Each corner of a welding table's deck needs a seat for a removable leg. The datum is the inside corner where two upright side plates, 10 mm thick, meet at right angles; heights count up from their lower edges.

- The leg's axis is 85 mm from both inner faces. Its flat 140 mm square head comes up against the seat at height 0. Four M12 screws on a 104 mm square stand 15 mm out of the head.
- Bolts through the side plates, 25 mm up, carry nuts 24 mm across flats.
- Bores of 16 mm in the table top, 100 mm up, lie 15, 65, 115 and 165 mm from the inner faces. As many as possible should stay open right through.
- A 4 mm weld bead runs down the corner.
- The leg pushes up with 5.8 kN. A side push of 500 N may act on its foot, 770 mm below the seat.
- Yearly need: 1,200.

With a flat down, the nuts reach down to 13 mm above the lower edge, so a plate lying flush with that edge can be 12 mm thick. That is also one diameter of thread for the M12 screws. A nut's corner would reach down to 11 mm, so the nut is held and the bolt turned. At 155 mm square it stops 2 mm short of the bores at 165 mm, so only nine bores end above it.

It is laser cut from 15 mm S355 and welded to both side plates. The seat is milled and the holes are drilled and tapped afterwards, so that welding cannot tilt the seat. A bevel along the lower edge of both joints, 11 mm on the blank and 8 mm once the seat is milled, takes a groove weld. The leg's push stretches that side, while the 4 mm land above bears in compression. With half the push and the whole side load on one joint, (246 + 385) Nm over 143 x 12² / 6 mm³ is 184 N/mm². A side push towards the side plate, with little load on the table, opens the land instead: the 8 mm weld alone then takes up to 385 Nm over 143 x 8² / 6 mm³, which is 252 N/mm² against a yield strength of 355.

A 12 mm clip at the corner clears the weld bead, and the free corner has a 10 mm radius.

The model, in OpenSCAD:

```openscad
// Corner plate as finished, with the seat facing down at z = 0.
// The origin is the middle of the 155 mm square; the side plates' inner faces are at x = 77.5 and y = 77.5.

$fn = 96;

PITCH = 50;
HOLES = 29;
SIDE = HOLES * PITCH;
PLATE = 10;
INSIDE = SIDE - 2 * PLATE;
CORNER = 155;  // leaves all but the nine bores over the leg open below
CORNER_T = 12;
CORNER_AT = (INSIDE - CORNER) / 2;
CORNER_CLIP = 12;  // clears the weld between the side plates
CORNER_BEVEL = 8;  // groove for the weld to the side plates
LEG_AT = 630;
HEAD_R = 10;
SCREW_D = 12;
SCREW_SQUARE = 104;
LEG_ON_CORNER = LEG_AT - CORNER_AT;
SCREWS = [for (x = [-1, 1], y = [-1, 1]) [x * SCREW_SQUARE / 2, y * SCREW_SQUARE / 2]];
CORNER_TAPS = [for (s = SCREWS) [LEG_ON_CORNER + s.x, LEG_ON_CORNER + s.y]];
eps = 0.01;

module corner_outline() {
    h = CORNER / 2;
    hull() {
        translate([HEAD_R - h, HEAD_R - h]) circle(HEAD_R);
        polygon([[h, -h], [h, h - CORNER_CLIP], [h - CORNER_CLIP, h], [-h, h]]);
    }
}

difference() {
    linear_extrude(CORNER_T) corner_outline();

    // weld bevels along the two side plates
    for (turn = [0, 90])
        rotate([90, 0, turn])
            translate([CORNER / 2, 0, 0])
                linear_extrude(CORNER + 2 * eps, center = true)
                    circle(CORNER_BEVEL, $fn = 4);

    for (p = CORNER_TAPS)
        translate([p.x, p.y, -eps])
            cylinder(h = CORNER_T + 2 * eps, d = SCREW_D);
}
```
